This plate closes the rear of a reducer, carries its input bearing and takes the servo motor. Stations run forward from the motor's face.

- Motor: 30 mm spigot up to 3 mm high, four M4 screws on a 46 mm circle. Its shaft centres it.
- A clamp on the motor shaft sweeps 28 mm across from 3.5 to 9.0 mm. Its M3 screw lies tangentially, 7.3 mm off the axis, at 6.25 mm; a 2.5 mm key must reach it from the middle of one side. From the middle of the opposite side a 2 × 8 mm spring pin, the clamp's stop pin, is pressed into it, also at 6.25 mm.
- Bearing 10 × 19 × 5, from 9.9 to 14.9 mm; outer ring bore 16.4 mm.
- Ring gear: 50 mm across, rear face at 8.5 mm, 39 mm H7 register 10 mm deep, four M2.5 threads on a 44.5 mm circle, one 2.5 mm pin on a 45 mm circle, 22.5° from a thread. The joint holds grease, with a 37 × 1 mm O-ring.
- A cover rests at 13.2 mm, centred by its 24 mm recess, 1.78 mm deep, with three M2 screws on a 32 mm circle.
- 1,500 a year.

A round 50 mm plate would leave no metal outside M4 threads on a 46 mm circle, so the plate is square, 50 mm wide and 8.5 mm thick. It is turned from C45, milled square and blackened.

Spigot, boss and bearing seat are turned in one chucking, which keeps the bearing true to the ring. A 0.6 mm lip with a 17 mm bore stops the bearing's outer ring. The spigot carries an O-ring groove that gives 20% squeeze. The boss centres the cover.

The motor's recess is 30.05 mm, a little loose so that the shaft does the centring. It runs 9.3 mm deep to house the clamp. Its 1 mm corner chamfer leaves metal round the ends of the cover's screw holes.

The 4.4 mm key hole starts in the middle of the upper side and leans 17° into line with the clamp screw. Its axis stays 0.55 mm nearer the motor than the screw's, which leaves 0.6 mm of metal between the hole and the ring's face, but only 0.2 mm at the edge of its 5.2 mm countersunk mouth; the key still passes, with 0.2 mm to spare. A 2.5 mm hole opposite drains the clamp's room and lets the stop pin in.

CAD program (CadQuery, mm):

```python
"""Motor plate. Its spigot centres it in the ring, and it carries the input bearing."""

from math import cos, radians, sin, tan
import cadquery as cq

CORNER = 2.3
PLATE, PLATE_T = 50, 8.5
LENGTH = 64
ACCESS_D, ACCESS_MOUTH, ACCESS_AT = 4.4, 5.2, 5.7  # key hole for the clamp, from the motor face
ACCESS_SLANT = 17  # under its central mouth the key hole leans into line with the clamp's tangential screw
SCREW_CIRCLE, SCREW_ANGLE = 44.5, 22.5
SCREW_ANGLES = [SCREW_ANGLE + 90 * k for k in range(4)]
LEAD, EDGE = 0.3, 0.2  # lead-in chamfers; countersinks of threads and pin holes

REAR_SCREW_HOLE, REAR_SCREW_SEAT, REAR_SINK = 2.9, 5, 3
DOWEL_D = 2.5
DOWEL_CIRCLE, DOWEL_DEPTH = 45, 4.5  # drilled H12
REAR_DOWELS = [180]
REAR_REGISTER_D = 39
SPIGOT_PLAY = 0.02
GLAND_D = 37.4
GLAND_W = 1.3
GLAND_AT = 1
DRILL_POINT = 140
PLANETS = 3
# Width of the planets, carrier in front of the planets, carrier plate behind them
FIRST_WIDTH, FIRST_WEB, FIRST_PLATE = 5.9, 2, 1.8
SECOND_WIDTH, SECOND_WEB, SECOND_PLATE = 12, 3, 2.1
PLANET_ANGLES = [90 + 360 / PLANETS * k for k in range(PLANETS)]
POST_ANGLES = [a + 180 / PLANETS for a in PLANET_ANGLES]
WASHER_T = 0.3
PLANET_PLAY = 0.15
THRUST_GAP = 0.5
FRONT_BEARING_W, BEARING_SUNK = 9, 0.3
REAR_BEARING_W = 7  # 6804-2RS; its contact seals keep the grease in
PRELOAD = 0.07  # each inner ring is drawn in by its end play and 0.02 more, about 250 N
RIB_T = 1.6
ABUT_H = 0.4
MOTOR_PILOT_D = 30
MOTOR_CIRCLE = 46
MOTOR_RECESS_D, MOTOR_RECESS_CORNER = MOTOR_PILOT_D + 0.05, 1  # a little loose, so that the shaft centres the motor
MOTOR_THREAD, MOTOR_ANGLES = (4, 0.7, 6), [45 + 90 * k for k in range(4)]  # thread: diameter, pitch, depth
INPUT_BEARING_D, INPUT_BEARING_W, BEARING_PLAY = 19, 5, 0.05  # 6800-2RS, shut in between the motor plate's lip and the input flange
LIP_D, LIP_T, BOSS_D, BOSS_ROOM = 17, 0.6, 24, 0.15  # the boss round the bearing centres the input flange
INPUT_FLANGE_T = 3.3
FLANGE_THREAD = (2, 0.4, 3.5)
FLANGE_CIRCLE = 32
COLLAR_W = 5.5
COLLAR_BACK = 3.5
COLLAR_ROOM = 0.3
DRAIN_D, DRAIN_ANGLE = 2.5, 270  # drains the clamp's room; the stop pin is pressed in through it


def window(width):
    return width + 2 * WASHER_T + PLANET_PLAY


Z_MOTOR = -LENGTH
Z_RIB = -BEARING_SUNK - FRONT_BEARING_W
Z_REAR_BEARING = Z_RIB - RIB_T - REAR_BEARING_W
Z_ABUT = Z_REAR_BEARING + PRELOAD
Z_WEB_2 = Z_ABUT - ABUT_H - SECOND_WEB
Z_PLATE_2 = Z_WEB_2 - window(SECOND_WIDTH) - SECOND_PLATE
Z_WEB_1 = Z_PLATE_2 - THRUST_GAP - FIRST_WEB
Z_PLATE_1 = Z_WEB_1 - window(FIRST_WIDTH) - FIRST_PLATE
Z_INPUT_FLANGE = Z_PLATE_1 - THRUST_GAP - INPUT_FLANGE_T
Z_COLLAR = Z_MOTOR + COLLAR_BACK
Z_LIP = Z_COLLAR + COLLAR_W + COLLAR_ROOM
Z_INPUT_BEARING = Z_LIP + LIP_T
Z_SLEEVE = Z_INPUT_BEARING + INPUT_BEARING_W
Z_BEARING_STOP = Z_SLEEVE + BEARING_PLAY
REAR_SPIGOT_D = REAR_REGISTER_D - SPIGOT_PLAY
PLATE_STATIONS = [z - Z_MOTOR for z in (Z_LIP, Z_INPUT_BEARING, Z_INPUT_FLANGE, Z_BEARING_STOP - BOSS_ROOM)]
CLAMP_AT = COLLAR_W / 2


def polar(radius, angle):
    return radius * cos(radians(angle)), radius * sin(radians(angle))


def section(*corners):
    """Half section of a turned piece, from corners (diameter, z)."""
    return cq.Workplane("XZ").polyline([(d / 2, z) for d, z in corners]).close()


def point_h(d):
    return d / 2 / tan(radians(DRILL_POINT / 2))


def tapped_hole(d, pitch, depth):
    """A blind tapped hole with its countersink and drill point, mouth at z = 0."""
    drill, drilled = round(d - pitch, 2), depth + 1.6 * pitch
    return section((0, 0), (d + EDGE, 0), (d, -EDGE / 2), (d, -depth), (drill, -depth),
                   (drill, -drilled), (0, -drilled - point_h(drill))).revolve()


def dowel_hole():
    """A drilled blind hole for a spring pin, with its lead-in, mouth at z = 0."""
    return section((0, 0), (DOWEL_D + 2 * LEAD, 0), (DOWEL_D, -LEAD), (DOWEL_D, -DOWEL_DEPTH),
                   (0, -DOWEL_DEPTH - point_h(DOWEL_D))).revolve()


(lip, seat, spigot, top), gland, boss = PLATE_STATIONS, PLATE_T + GLAND_AT, BOSS_D - SPIGOT_PLAY
plate = cq.Workplane("XY").box(PLATE, PLATE, PLATE_T, centered=(True, True, False)).edges("|Z").chamfer(CORNER)

# Spigot with its O-ring gland, the motor's recess and the bearing seat
plate = plate.union(
    section((0, PLATE_T), (REAR_SPIGOT_D, PLATE_T), (REAR_SPIGOT_D, gland), (GLAND_D, gland),
            (GLAND_D, gland + GLAND_W), (REAR_SPIGOT_D, gland + GLAND_W),
            (REAR_SPIGOT_D, spigot - LEAD), (REAR_SPIGOT_D - 2 * LEAD, spigot),
            (boss, spigot), (boss, top - LEAD), (boss - 2 * LEAD, top), (0, top)).revolve()
)
plate = plate.cut(
    section((0, 0), (MOTOR_RECESS_D + 2 * LEAD, 0), (MOTOR_RECESS_D, LEAD),
            (MOTOR_RECESS_D, lip - MOTOR_RECESS_CORNER), (MOTOR_RECESS_D - 2 * MOTOR_RECESS_CORNER, lip),
            (LIP_D, lip), (LIP_D, seat), (INPUT_BEARING_D, seat), (INPUT_BEARING_D, top - LEAD),
            (INPUT_BEARING_D + 2 * LEAD, top), (0, top)).revolve()
)

access_mouth = cq.Solid.makeCone(ACCESS_MOUTH / 2, 0, ACCESS_MOUTH / 2,
                                 cq.Vector(0, PLATE / 2, ACCESS_AT), cq.Vector(0, -1, 0))
access = (
    cq.Workplane("XZ", origin=(0, PLATE / 2, ACCESS_AT))
    .circle(ACCESS_D / 2)
    .extrude(PLATE / 3, both=True)
    .rotate((0, PLATE / 2, 0), (0, PLATE / 2, 1), ACCESS_SLANT)
)
drain = (
    cq.Workplane("YZ", origin=(PLATE / 2 - PLATE / 3, 0, COLLAR_BACK + CLAMP_AT))
    .circle(DRAIN_D / 2)
    .extrude(PLATE / 3)
    .rotate((0, 0, 0), (0, 0, 1), DRAIN_ANGLE)
)
plate = plate.cut(cq.Workplane(obj=access_mouth)).cut(access).cut(drain)

screws = cq.Workplane("XY").pushPoints([polar(SCREW_CIRCLE / 2, a) for a in SCREW_ANGLES])
plate = plate.cut(screws.circle(REAR_SCREW_HOLE / 2).extrude(PLATE_T))
screws = cq.Workplane("XY").pushPoints([polar(SCREW_CIRCLE / 2, a) for a in SCREW_ANGLES])
plate = plate.cut(screws.circle(REAR_SCREW_SEAT / 2).extrude(REAR_SINK))

motor_hole = tapped_hole(*MOTOR_THREAD).rotate((0, 0, 0), (1, 0, 0), 180)
for a in MOTOR_ANGLES:
    plate = plate.cut(motor_hole.translate((*polar(MOTOR_CIRCLE / 2, a), 0)))
for a in POST_ANGLES:
    plate = plate.cut(tapped_hole(*FLANGE_THREAD).translate((*polar(FLANGE_CIRCLE / 2, a), spigot)))
for a in REAR_DOWELS:
    plate = plate.cut(dowel_hole().translate((*polar(DOWEL_CIRCLE / 2, a), PLATE_T)))

result = plate
```
